This housing joins a robot's forearm to its bending wrist. Datum: wrist centre, x forward, y along the bend axis.
- Forearm flange at x = −250: spigot 109.92 × 5 mm, eight M8 on 146 mm from 22.5°, 6 mm pin at y = 73.
- Reducer flange, 160 mm, at y = −70: spigot 136 × 24 mm with O-ring, twelve M6 on 148 mm.
- Shaft cartridge from behind, flange 88 mm at x = −142: spigot 58 × 69 mm, four M5 on 74 mm.
- Support cartridge flange, 80 mm, at y = 40: spigot 46 × 6 mm with O-ring, four M5 on 64 mm.
- A 56 mm round neck, 82 mm from the bend axis, swings ±125° past it between y = −31 and 50. With it swings a 138 mm round bell, which begins 104 mm from the bend axis.
- Loads: 1,100 N m bending at the forearm, 1,030 N m about y.
- Grease inside, dust outside; low weight matters.
- 800 a year.

The swinging neck shapes this part. At 125° its surface comes to 82 × sin 125° − 28 = 39 mm from the centre plane, so the housing's waist is only 36 mm high to each side. Round the bend axis the barrel has a 50 mm radius, 4 mm inside the neck's path.

The waist still holds the 58 mm cartridge bore, with 7 mm of metal above and below. Behind it the body widens to 168 mm for the forearm's screws. Each M8 there sees 4 × 1,100 / (8 × 0.146) = 3.8 kN, and the threads are 22 mm deep because they are in aluminium.

A356 keeps the arm's end light. Sand casting round one core forms the connected gear rooms; T6 treatment follows, then milling from four sides. The O-ring bores begin with a ramp so that the rings aren't cut. A threaded port on top takes grease, and a reamed hole in the skin takes a zero gauge.

The part in CadQuery (millimetres):

```python
"""Wrist base."""

import math
import cadquery as cq

X, Y, Z = cq.Vector(1, 0, 0), cq.Vector(0, 1, 0), cq.Vector(0, 0, 1)
FOREARM = 1020
PITCH = {5: 0.8, 6: 1, 8: 1.25}
STOCK = 3  # on cast faces that are machined
CAST_DRAFT = 1.5
LEAD_IN = 0.5
PILOT = 5  # how deep the forearm's spigot sits in this part
RAMP_ANGLE = 20
RAMP_LONG = 2.5
DATUM = (6, 9.5)  # each axis has a reamed hole in both its links; at its zero a two-pin gauge enters the pair
REDUCER = {"flange": 160, "spigot": 136, "back": 24, "thick": 16, "case_screws": (12, 6, 30)}


def on(origin, way):
    """A frame at origin whose z points along way."""
    return cq.Location(cq.Plane(origin, Y if abs(way.x) > 0.9 else X, way))


def up(z):
    return cq.Location((0, 0, z))


def circle_of(place, d, count, start=0):
    return [place * cq.Location((0, 0, 0), (0, 0, 1), start + 360 * k / count) * cq.Location((d / 2, 0, 0)) for k in range(count)]


def slant(long, degrees):
    return long * math.tan(math.radians(degrees))


def outline(points):
    """A face through (x, y) or (x, y, radius of that corner)."""
    corners = [p[:2] for p in points]
    face = cq.Sketch().polygon(corners + corners[:1])
    for x, y, radius in (p for p in points if len(p) == 3):
        face = face.reset().vertices(cq.selectors.NearestToPointSelector((x, y, 0))).fillet(radius)
    return face.reset()


def revolved(points, place):
    """The solid of an outline of (radius, z) about the z of place."""
    solid = cq.Workplane("XZ").placeSketch(outline(points)).revolve(360, (0, 0, 0), (0, 1, 0))
    return solid.val().moved(place)


def section(x, y0, y1, z0, z1, above, below, slope):
    """The outline across x, widest at z = 0; above and below say how full each half is: 2 an ellipse, 6 nearly square."""
    y, half, edges = (y0 + y1) / 2, (y1 - y0) / 2, []
    for high, power in ((z1, above), (z0, below)):
        lean = min(slope * abs(high), 0.6 * half)
        turns = [k * math.pi / 400 for k in range(401)]
        rise = [abs(math.sin(t)) ** (2 / power) if 0 < k < 400 else 0 for k, t in enumerate(turns)]
        fine = [cq.Vector(x, y + (half - lean * r) * math.copysign(abs(math.cos(t)) ** (2 / power), math.cos(t)), high * r) for t, r in zip(turns, rise)]
        run = [0]
        for a, b in zip(fine, fine[1:]):
            run.append(run[-1] + (b - a).Length)
        points, i = [fine[0]], 0
        for k in range(1, 12):
            s = run[-1] * k / 12
            while run[i + 1] <= s:
                i += 1
            points.append(fine[i] + (fine[i + 1] - fine[i]) * ((s - run[i]) / (run[i + 1] - run[i])))
        points.append(fine[-1])
        ways = [cq.Vector(0, -lean, way * high).normalized() * (run[-1] / 12) for way in (1, -1)]
        edges.append(cq.Edge.makeSpline(points, tangents=ways, parameters=list(range(13)), scale=False))
    return cq.Wire.assembleEdges(edges)


def even(rows):
    """Rows at even steps, on curves that pass through the given ones and never overshoot them."""
    steps = [math.hypot(b[0] - a[0], max(abs(v - u) for u, v in zip(a[1:5], b[1:5]))) for a, b in zip(rows, rows[1:])]
    rates = [[(v - u) / h for u, v in zip(a, b)] for a, b, h in zip(rows, rows[1:], steps)]
    slopes = [rates[0], *([2 * p * q / (p + q) if p * q > 0 else 0 for p, q in zip(a, b)] for a, b in zip(rates, rates[1:])), rates[-1]]
    out, count = [], min(max(round(sum(steps) / 15), 20), 40)
    for i in range(count):
        s, k = i * sum(steps) / (count - 1), 0
        while k < len(steps) - 1 and s > steps[k]:
            s, k = s - steps[k], k + 1
        t, h = s / steps[k], steps[k]
        out.append([(1 + 2 * t) * (1 - t) ** 2 * a + t * (1 - t) ** 2 * h * p + t * t * (3 - 2 * t) * b + t * t * (t - 1) * h * q for a, b, p, q in zip(rows[k], rows[k + 1], slopes[k], slopes[k + 1])])
    return out


def lofted(rows, draft=CAST_DRAFT):
    """A smooth solid along x through rows (x, y0, y1, z0, z1, fullness above, fullness below), parted at z = 0."""
    return cq.Solid.makeLoft([section(*row, math.tan(math.radians(draft))) for row in even(rows)])


def facing(place, d, stock=STOCK):
    return cq.Solid.makeCylinder(d / 2, stock + 0.5).moved(place)


def bore(place, d, deep, ramp=0):
    """ramp: the length of the lead-in for an O-ring"""
    r = d / 2
    wide, long = (slant(ramp, RAMP_ANGLE), ramp) if ramp else (LEAD_IN, LEAD_IN)
    return revolved([(0, 0), (r + wide, 0), (r, -long), (r, -deep), (0, -deep)], place)


def ream(place, d, deep):
    r = d / 2
    return revolved([(0, 0), (r + 0.3, 0), (r, -0.3), (r, -deep), (0, -deep - 0.36 * r)], place)


def tap(place, d, deep, pitch=0):
    r, pitch = d / 2, pitch or PITCH[d]
    core, floor = r - pitch / 2, -deep - 2 * pitch
    return revolved([(0, 0), (r, 0), (r, -deep), (core, -deep), (core, floor), (0, floor - 0.36 * core)], place)


def datum(at, way):
    """It begins 1 outside the point, which lies on an unmachined skin."""
    return ream(on(at, way) * up(1), *DATUM)


def case_seat(unit, place, face):
    """Where a reducer's case is screwed on: face, spigot bore and bolt circle."""
    count, size, length = unit["case_screws"]
    case_screws = circle_of(place, (unit["flange"] + unit["spigot"]) / 2, count, 180 / count)
    return [facing(place, face), bore(place, unit["spigot"], unit["back"] + 1, RAMP_LONG),
            *[tap(p, size, length - unit["thick"] + 2 * PITCH[size]) for p in case_screws]]


AHEAD = on((0, 0, 0), X)  # revolved outlines of (radius, x)
FOREARM_END = 770
WRIST_CIRCLE, WRIST_SPIGOT = 146, 110
WRIST_BACK = FOREARM_END - FOREARM
WRIST_ROWS = [(WRIST_BACK - STOCK, -84, 84, -84, 84, 2.05, 2.05), (-190, -82, 82, -82, 82, 2.05, 2.05), (-162, -78, 77, -75, 75, 2.1, 2.1), (-138, -72, 64, -58, 58, 2.3, 2.3),
              (-116, -68, 48, -40, 40, 3, 3), (-96, -68, 41, -36, 36, 4, 4), (-25, -66, 37, -36, 36, 4, 4)]
BEND_AXIS = on((0, 0, 0), Y)
WRIST_BARREL = [(0, -73), (84, -73), (84, -41, 6), (50, -37, 4), (50, 43), (0, 43)]
B_ON_WRIST = on((0, -70, 0), -Y)
TUBE_CARTRIDGE_SEAT, SUPPORT_SEAT = on((-142, 0, 0), -X), BEND_AXIS * up(40)
TUBE_CARTRIDGE_CIRCLE, CARTRIDGE_CIRCLE, TUBE_CARTRIDGE_BORE, CARTRIDGE_BORE = 74, 64, 58, 46
WRIST_FACE = on((WRIST_BACK, 0, 0), -X)
WRIST_PLUG = on((0, 0, 48), Z)
WRIST_BASE_CUTS = [
    *case_seat(REDUCER, B_ON_WRIST, 176),
    facing(WRIST_FACE, 178), bore(WRIST_FACE, WRIST_SPIGOT, PILOT + 1), *[tap(p, 8, 22) for p in circle_of(WRIST_FACE, WRIST_CIRCLE, 8, 22.5)],
    ream(WRIST_FACE * cq.Location((WRIST_CIRCLE / 2, 0, 0)), 6, 8),
    facing(TUBE_CARTRIDGE_SEAT, 92), bore(TUBE_CARTRIDGE_SEAT, TUBE_CARTRIDGE_BORE, 88),
    *[tap(p, 5, 12) for p in circle_of(TUBE_CARTRIDGE_SEAT, TUBE_CARTRIDGE_CIRCLE, 4, 45)],
    facing(SUPPORT_SEAT, 106), bore(SUPPORT_SEAT, CARTRIDGE_BORE, 17, 1.5), *[tap(p, 5, 10.5) for p in circle_of(SUPPORT_SEAT, CARTRIDGE_CIRCLE, 4, 45)],
    facing(WRIST_PLUG, 18), tap(WRIST_PLUG, 10, 10, 1),  # M10 x 1, DIN 908
    datum((0, -58, 84), Z),
]

skin = cq.Workplane(obj=lofted(WRIST_ROWS)).union(revolved(WRIST_BARREL, BEND_AXIS))

core = cq.Workplane(
    obj=revolved([(0, -110), (65, -110), (65, -45), (41, -45), (41, 24, 3), (20, 24), (20, 75), (0, 75)], BEND_AXIS)
).union(
    revolved([(0, -300), (52, -300), (52, -222), (64, -205, 10), (62, -175, 10), (47, -145), (26, -145), (26, -56), (29.5, -56), (29.5, -25), (0, -25)], AHEAD)
)

piece = skin.cut(core, clean=False)

result = cq.Workplane(obj=piece.val().cut(*WRIST_BASE_CUTS))
```
